This piece delivers the paint from a spray gun through a 1.4 mm orifice, and guides the atomising air around it. It also clamps the plate behind it. Datum: that plate's front face; distances in mm along the axis.

- Body: M12x1 thread from 12.5 to 20.5 behind; then a 90° conical seat, 9.8 across at its mouth, 22 behind. Paint arrives through the seat and must not reach the thread.
- Plate: bore 12.1; air comes out of a ring groove between radii 7.5 and 10.5. Between plate and body lie a 4 mm diffuser and a soft foam gasket, 1.5 thick when free and 1 when the nozzle is home.
- Air cap: sits on a taper, 21 in diameter at 3 ahead and 0.8 smaller per mm forward. Its 4 mm centre hole ends 22 ahead. Its centre outlets total 10.4 mm².
- Needle: 3 mm, with a 90° cone and then a point 2.4 long, tapering from 1.3 to 0.7. When shut, the point ends 22 ahead.

It meets paint and thinner daily, and is taken out for cleaning. Quantity: 20,000 a year.

Paint, thinner and a sliding needle call for stainless steel, so I turn the nozzle from 303 bar and passivate it. Tail cone, thread and bore are cut in one chucking, to keep the seats in line.

The tail ends in a 90° cone, down to 7.4 mm, which seats metal to metal in the body ahead of any path to the thread. A 24 mm flange clamps the plate against the foam gasket, which gives by 0.5 mm, so the cone still goes home. Twelve 1.8 mm holes through it, on radius 8.2, open into the plate's groove. Their 30.5 mm² is about three times the cap's centre outlets, so they hardly throttle the air.

The paint bore steps from 6 to 4.5 mm and ends in the needle's 90° seat. The orifice follows directly, about 2.4 mm long, so the needle's point ends flush with the tip.

The tip is 2.6 mm outside, which leaves 0.6 mm of wall and a 0.7 mm air gap in the cap's hole. It ends flush with that hole. A 13 mm hexagon takes a spanner.

CAD program (CadQuery, mm):

```python
"""Nozzle."""

from math import cos, radians, tan
import cadquery as cq

M12 = (12, 1)
RELIEF = 1.5  # width of a thread relief
POINT = 0.3  # height of a 118 degree drill point over its diameter
NOZZLE_BORE = (11, 9.5)
NOZZLE_SEAT_D = 9.8
DIFFUSER_AT = 1
DIFFUSER_T = 4
BAFFLE_T = 7.5
BAFFLE_AT = DIFFUSER_AT + DIFFUSER_T
NOZZLE_AT = BAFFLE_AT + BAFFLE_T
NOZZLE_L, NOZZLE_SHANK, NOZZLE_THREAD, NOZZLE_AF, NOZZLE_HEX = 22, 10, 9.5, 13, (5, 10.5)
ORIFICE, NOZZLE_BORES = 1.4, [(6, 12), (4.5, 18)]  # diameter, z of the shoulder; the last ends in the needle's 90 degree seat
NOZZLE_HOLES = (1.8, 12, 8.2)  # diameter, count, circle
TAIL_D = 7.4  # end of the 90 degree cone that seats in the body, and parts paint from air
CAP_AT, CAP_SEAT_D, CAP_TAPER = 15.5, 21, 0.8
NOZZLE_TAIL = NOZZLE_AT + NOZZLE_BORE[1] + (NOZZLE_SEAT_D - TAIL_D) / 2


def turned(*corners):
    """A solid of revolution about z through corners (diameter, z)."""
    return (
        cq.Workplane("XZ")
        .polyline([(d / 2, z) for d, z in corners])
        .close()
        .revolve(360, (0, 0, 0), (0, 1, 0))
    )


def stud(thread, length):
    """Corners of a threaded end from its tip at z = -length up to a shoulder at z = 0: chamfer, thread, relief."""
    d, pitch = thread
    root = round(d - 1.4 * pitch, 1)
    return [(root, -length), (d, -length + (d - root) / 2), (d, -RELIEF), (root, -RELIEF), (root, 0)]


def hexagon(across, z0, z1):
    """A hexagon with chamfered corners."""
    corners = across / cos(radians(30))
    bevel = (corners - across) / 2 * tan(radians(30))
    return (
        cq.Workplane("XY", origin=(0, 0, z0))
        .polygon(6, corners)
        .extrude(z1 - z0)
        .intersect(turned((0, z0), (corners + 0.2, z0), (corners + 0.2, z1 - bevel - 0.06), (across - 0.1, z1), (0, z1)))
    )


seat_z, (hex0, hex1), (hole, count, circle) = CAP_AT - NOZZLE_AT, NOZZLE_HEX, NOZZLE_HOLES
threaded = [(d, z - NOZZLE_SHANK) for d, z in stud(M12, NOZZLE_THREAD)]
root = threaded[0][0]
body = turned(
    (0, -NOZZLE_TAIL), (TAIL_D, -NOZZLE_TAIL), (root, (root - TAIL_D) / 2 - NOZZLE_TAIL), *threaded, (M12[0], -NOZZLE_SHANK), (M12[0], 0),
    (24, 0), (24, 2), (CAP_SEAT_D + CAP_TAPER * (seat_z - 2), 2), (CAP_SEAT_D - CAP_TAPER * (hex0 - seat_z), hex0),
    (9.8, hex0), (9.8, hex1), (6, 18), (2.6, 19.7), (2.6, NOZZLE_L), (0, NOZZLE_L),
)

# stepped bore from the tail, through the needle's seat to the orifice
(d1, z1), (d2, z2) = NOZZLE_BORES
bore = turned(
    (0, -NOZZLE_TAIL), (d1, -NOZZLE_TAIL), (d1, z1), (d2, z1 + POINT * (d1 - d2)),
    (d2, z2), (ORIFICE, z2 + (d2 - ORIFICE) / 2), (ORIFICE, NOZZLE_L), (0, NOZZLE_L),
)

air_holes = (
    cq.Workplane("XY")
    .polarArray(circle, 180 / count, 360, count)
    .circle(hole / 2)
    .extrude(hex0)
)

result = body.union(hexagon(NOZZLE_AF, hex0, hex1)).cut(bore).cut(air_holes)
```
